Fixed core of a geared vehicle wheel: it holds three planet gears and the wheel's inner bearing. Stations run from the mounting plate's face toward the wheel.

- Plate: 52 mm bore; six M6 screws on a 68 mm circle, and on the same circle two 6 mm dowels, each midway between two screws, 120° apart.
- Motor: a 43.9 mm nose with an O-ring enters the plate's bore from behind and ends at −2.5. A 15 mm shaft passes through.
- Rotary seal for a 90 mm shaft: 1 to 8.
- Bearing, 80 mm bore: 11.5 to 21.5.
- Planets: 39.4 mm across, on 10 mm pins on a 24 mm radius. With washers they need 21.5 to 37.7.
- Beyond them a separate cover carries a second 80 mm bearing and must run true with the first.
- A toothed ring turns outside, 84.5 mm across its tips.
- Loads: 1.87 kN on the inner bearing and 1.08 kN on the outer, both doubled by shocks; 1,000 N on each pin.
- Grease inside, road dirt at the seal.
- 500 a year.

Both bearings and the gears depend on this piece, so it is turned from one quenched and tempered 42CrMo4 bar. The 79.97 mm journal and the 73 mm register that centres the cover come from one chucking.

Three windows of 21 mm radius are milled for the planets and clear their tips by 1.3 mm. What remains is three posts, 79.5 mm across outside, which carry the cover on M6 threads. The planet pins press into 9.97 mm holes.

The seal runs on a 90 mm land, hardened and ground against wear. A 4 mm long cone rising from 85.5 mm lets the lips ride up without damage. Induction hardening stays at the land and leaves the reamed holes soft.

On the plate side a 51.97 mm pilot centres the carrier. Its 44 mm socket takes the motor's nose with 0.1 mm of play and gives the O-ring a bore to seal in. Two dowel holes fix its angle.

CAD program (build123d, mm):

```python
"""Carrier. Z points away from the wheel, and the mounting plate's face (station 0) lies at Z = -16.5, so a station is -16.5 - Z."""

import math
from build123d import *

LEAD_IN = 0.5  # chamfer on pilots, seats and shaft ends
PILOT_PLAY = 0.03  # comes off each spigot, H7/g6
DOWEL_D = 6
DOWEL_L = 16
UNDERCUT_W, UNDERCUT_H = 1.5, 0.25  # run-out for the grinding wheel at a shoulder
SPARE = 1  # a blind dowel hole is this much deeper than its pin
PIN_GRIP = 0.02  # a dowel's hole is reamed this much under, a planet pin's half as much again
MODULE = 0.8
SUN_TEETH, PLANET_TEETH = 12, 48
PLANET_R = MODULE * (SUN_TEETH + PLANET_TEETH) / 2
FACE_W = 14
WASHER_T = 1
PLANET_FLOAT = 0.2
PIN_D = 10
PIN_DEPTH = 10
WHEEL_BEARING_BORE = 80
WHEEL_BEARING_W = 10
WHEEL_SEAL_BORE = 90
CARRIER_SHOULDER_D = 85.5
SEAL_CONE_L = 4
SHOULDER_Z = -28
LAND_Z = SHOULDER_Z + SEAL_CONE_L
CHEEK_Z = SHOULDER_Z - WHEEL_BEARING_W
TEETH_IN_Z = CHEEK_Z - WASHER_T
TEETH_OUT_Z = TEETH_IN_Z - FACE_W
OUTER_BEARING_Z = TEETH_OUT_Z - WASHER_T
CARRIER_PILOT_D, CARRIER_PILOT_Z, PILOT_UNDERCUT_W, SOCKET_D, SOCKET_Z, CARRIER_BORE = 52, -6, 2, 44, -15, 20
POST_Z = OUTER_BEARING_Z - PLANET_FLOAT
POST_OD, POST_ID, POST_CORNER, WINDOW_R = 79.5, 50, 1.5, 21
REGISTER_D, REGISTER_L = 73, 2.5  # lips on the posts centre the cover, and with it the outer bearing
REGISTER_Z = POST_Z - REGISTER_L
CARRIER_SCREW = 6
CARRIER_PCD = 68
POST_PCD = 64
CARRIER_TAP = 14
PLATE_T = 16.5


def polar(radius, count, start=0):
    turns = [math.radians(start + 360 * k / count) for k in range(count)]
    return [(radius * math.cos(a), radius * math.sin(a)) for a in turns]


PLANETS = polar(PLANET_R, 3, 90)
POST_SCREWS = polar(POST_PCD / 2, 3, 30)
CARRIER_SCREWS = polar(CARRIER_PCD / 2, 6)
CARRIER_DOWELS = polar(CARRIER_PCD / 2, 3, 30)[:2]
JOURNAL_D = WHEEL_BEARING_BORE - PILOT_PLAY
CARRIER_OUTSIDE = [
    (POST_OD, REGISTER_Z, LEAD_IN), (POST_OD, CHEEK_Z - 1), (JOURNAL_D, CHEEK_Z), (JOURNAL_D, SHOULDER_Z), (CARRIER_SHOULDER_D, SHOULDER_Z), (WHEEL_SEAL_BORE, LAND_Z),
    (WHEEL_SEAL_BORE, -PLATE_T, 0.3), (CARRIER_PILOT_D - PILOT_PLAY, -PLATE_T), (CARRIER_PILOT_D - PILOT_PLAY, CARRIER_PILOT_Z, LEAD_IN)]
CARRIER_INSIDE = [
    (REGISTER_D, REGISTER_Z, 0.3), (REGISTER_D, POST_Z), (CARRIER_BORE, POST_Z),
    (CARRIER_BORE, SOCKET_Z, LEAD_IN), (SOCKET_D, SOCKET_Z), (SOCKET_D, CARRIER_PILOT_Z, 1)]
CARRIER_UNDERCUTS = [(WHEEL_BEARING_BORE, SHOULDER_Z - UNDERCUT_W, SHOULDER_Z), (CARRIER_PILOT_D, -PLATE_T, -PLATE_T + PILOT_UNDERCUT_W)]


def outline(outside, inside=None):
    """The corners (diameter, Z) round a turned section, with its chamfers worked in; without inside it is solid."""
    corners = [*outside, *(inside or [(0, outside[0][1]), (0, outside[-1][1])])[::-1]]
    points = []
    for before, (d, z, *size), after in zip(corners[-1:] + corners, corners, corners[1:] + corners[:1]):
        for other in (before, after) if size else ():
            part = size[0] / math.hypot((other[0] - d) / 2, other[1] - z)
            points.append((d + (other[0] - d) * part, z + (other[1] - z) * part))
        if not size:
            points.append((d, z))
    return points


def section(outside, inside=None):
    with BuildSketch(Plane.XZ) as half:
        with BuildLine():
            Polyline(*[(d / 2, z) for d, z in outline(outside, inside)], close=True)
        make_face()
    return half.sketch


def rounds(places, d, z0, z1, mode=Mode.ADD):
    with Locations(*[(x, y, (z0 + z1) / 2) for x, y in places]):
        Cylinder(d / 2, abs(z1 - z0), mode=mode)


def holes(places, d, z0, z1):
    rounds(places, d, z0, z1, Mode.SUBTRACT)


def ring_section(inner, outer, z0, z1):
    return section([(outer, z0), (outer, z1)], [(inner, z0), (inner, z1)])


def lifted(sketch, z):
    return sketch.moved(Location((0, 0, z)))


def carrier_posts():
    with BuildSketch() as posts:
        Circle(POST_OD / 2 + 1)
        Circle(POST_ID / 2, mode=Mode.SUBTRACT)
        with Locations(*PLANETS):
            Circle(WINDOW_R, mode=Mode.SUBTRACT)
        fillet(posts.vertices(), POST_CORNER)
    return posts.sketch


with BuildSketch() as windows:
    Circle(WHEEL_SEAL_BORE / 2)
    add(carrier_posts(), mode=Mode.SUBTRACT)
with BuildPart() as carrier:
    revolve(section(CARRIER_OUTSIDE, CARRIER_INSIDE), Axis.Z)
    for d, z0, z1 in CARRIER_UNDERCUTS:
        revolve(ring_section(d - 2 * UNDERCUT_H, d + 1, z0, z1), Axis.Z, mode=Mode.SUBTRACT)
    extrude(lifted(windows.sketch, REGISTER_Z), CHEEK_Z - REGISTER_Z, mode=Mode.SUBTRACT)
    holes(PLANETS, PIN_D - 1.5 * PIN_GRIP, CHEEK_Z, CHEEK_Z + PIN_DEPTH + SPARE)
    holes(POST_SCREWS, CARRIER_SCREW, POST_Z, POST_Z + CARRIER_TAP)
    holes(CARRIER_SCREWS, CARRIER_SCREW, -PLATE_T, -PLATE_T - CARRIER_TAP + 1)
    holes(CARRIER_DOWELS, DOWEL_D - PIN_GRIP, -PLATE_T, -PLATE_T - DOWEL_L / 2 - SPARE)

result = carrier.part
```
